A cushion is needed between the lower back and the hip belt of a load-carrying frame. Heights are from the frame's datum, widths from the centre line.

- It lies on a flat cloth panel, 196 mm wide at most, from height 5 to 187, narrower toward the top.
- It comes off by hand for washing. A hook patch on the panel, 25 wide and 60 high, is centred at height 62. Hook and loop together are 2 mm thick.
- Four bolt heads, 10.5 mm across, stand 2.3 mm out of the panel at ±40, heights 27 and 79. The wearer must not feel them.
- Keep pressure off the backbone up to height 115.
- Let air through, and take up no sweat.
- At most 20 mm thick.
- 500 a year. A simple mould is allowed.

Closed-cell EVA foam soaks up no sweat, and pressing it with a cloth face in a two-part mould gives the shape in one step. At 500 a year that mould pays. But the cloth face takes up a little sweat, so with it the pad misses that need. The cloth must be left off: the same mould presses the bare foam, which then lies against the back and wipes clean.

The pad is 180 mm wide, 168 high and 18 thick. On an 8 mm base stand two cheeks, which press beside the backbone, and a crown across the top. Between the cheeks, below the crown, the base lies bare as a channel. Two low ribs edge it, 45 mm apart, so the backbone carries no load there. The raised parts have sides sloped by 20°, which also lets them leave the mould. Air passes up the channel and out on both sides between the crown and the cheeks, through gaps at least 10 mm wide. The grooves in the crown, 3.5 mm deep, are closed at both ends: they lessen the contact with the back, but let no air through.

On the back, a recess 2 mm deep takes the hook and loop, so the pad lies flat. Four pockets, 3 mm deep and 14.5 across, clear the bolt heads and leave foam over them.

The model, in CadQuery:

```python
"""Lumbar pad: x across from the centre line, y up from the frame's datum, its rear face on the panel at z = 0."""

from math import radians, sqrt, tan
import cadquery as cq

BOLT_PITCH, BELT_BOLT_X, BELT_BOLT_Z = 52, 40, 53
HOOK_T = 1  # each half of hook-and-loop tape
PAD_BASE, PAD_T, PAD_LEAN, PAD_R, GROOVE_D, GROOVE_DEPTH, RIB_D = 8, 18, 20, 3, 9, 3.5, 11
LUMBAR_POCKET = 3
PAD_TAPE = (25, 60)
LUMBAR_PAD = {
    "half": [(90, 12, 14), (88, 70, 200), (76, 140, 70), (42, 180, 30)],
    "crown": [(30, 116, 14), (60, 152, 8), (38, 176, 16)],
    "cheek": [(42, 18, 8), (85, 18, 10), (81, 85, 100), (68, 146, 8), (42, 110, 14)],
    # grooves and ribs: (x, from, to)
    "grooves": [(10, 134, 158), (30, 138, 158)],
    "ribs": [(28, 24, 100)],
}
PAD_TAPE_Z = (410, 62)


def both_sides(half):
    return [*half, *[(-x, y, r) for x, y, r in half[::-1]]]


def oblong(x0, x1, y0, y1, r=0):
    return [(x0, y0, r), (x1, y0, r), (x1, y1, r), (x0, y1, r)]


def outline(corners):
    wire = cq.Wire.makePolygon([cq.Vector(x, y, 0) for x, y, _ in corners], close=True)
    face = cq.Face.makeFromWires(wire)
    for x, y, radius in corners:
        if radius:
            corner = cq.Vector(x, y, 0)
            nearest = min(face.Vertices(), key=lambda v: (v.Center() - corner).Length)
            face = face.fillet2D(radius, [nearest])
    return face.outerWire()


SIDES = (-1, 1)
BELT_BOLTS = [(x * BELT_BOLT_X, BELT_BOLT_Z + z * BOLT_PITCH / 2) for x in SIDES for z in SIDES]


def capsule(x, low, high, z, diameter):
    r, end = diameter / 2, (high - low) / 2
    mid = r * sqrt(0.5)
    plane = cq.Plane(origin=(x, (low + high) / 2, z), xDir=(0, 0, -1), normal=(1, 0, 0))
    return (
        cq.Workplane(plane)
        .moveTo(0, -end - r)
        .threePointArc((mid, -end - mid), (r, -end))
        .lineTo(r, end)
        .threePointArc((mid, end + mid), (0, end + r))
        .close()
        .revolve(360, (0, 0, 0), (0, 1, 0))
    )


def inset(corners, by):
    """A convex outline that runs anticlockwise, drawn in all round."""
    points, drawn = [cq.Vector(x, y, 0) for x, y, _ in corners], []
    for k, (_, _, radius) in enumerate(corners):
        a, b = [cq.Vector(0, 0, 1).cross(q - p).normalized() for p, q in ((points[k - 1], points[k]), (points[k], points[(k + 1) % len(points)]))]
        point = points[k] + (a + b) * (by / (1 + a.dot(b)))
        drawn.append((point.x, point.y, radius - by))
    return drawn


def tapered(corners, low, high, by):
    bottom = outline(corners).moved(cq.Location(cq.Vector(0, 0, low)))
    top = outline(inset(corners, by)).moved(cq.Location(cq.Vector(0, 0, high)))
    return cq.Workplane(obj=cq.Solid.makeLoft([bottom, top], True))


def cushion(corners, low, high, lean):
    lobe = tapered(corners, low, high, (high - low) * tan(radians(lean)))
    return lobe.faces(">Z").edges().fillet(PAD_R)


BUTTON_HEAD = {4: (7.6, 2.2, 2.5), 6: (10.5, 3.3, 4)}  # ISO 7380: head, height, key
pad = LUMBAR_PAD
head = BUTTON_HEAD[6][0]
depth = LUMBAR_POCKET
tape_z = PAD_TAPE_Z[1]

foam = cushion(both_sides(pad["half"]), 0, PAD_BASE, 3)
foam = foam.union(cushion(both_sides(pad["crown"]), PAD_BASE - 1, PAD_T, PAD_LEAN))
cheek = cushion(pad["cheek"], PAD_BASE - 1, PAD_T, PAD_LEAN)
foam = foam.union(cheek).union(cheek.mirror("YZ"))
for x, low, high in pad["ribs"]:
    for side in SIDES:
        foam = foam.union(capsule(side * x, low, high, PAD_BASE - 0.5, RIB_D))
for x, low, high in pad["grooves"]:
    for side in SIDES:
        foam = foam.cut(capsule(side * x, low, high, PAD_T - GROOVE_DEPTH + GROOVE_D / 2, GROOVE_D))

reach = head / 2 + 2
pocket = tapered(oblong(-reach, reach, -reach, reach, head / 2), 0, depth, 0.3)
for x, y in BELT_BOLTS:
    foam = foam.cut(pocket.translate((x, y, 0)))

tape = (
    cq.Workplane("XY", origin=(0, tape_z, 0))
    .box(PAD_TAPE[0] + 2, PAD_TAPE[1] + 2, 2 * HOOK_T, centered=(True, True, False))
    .edges("|Z")
    .fillet(4)
)
result = foam.cut(tape)
```
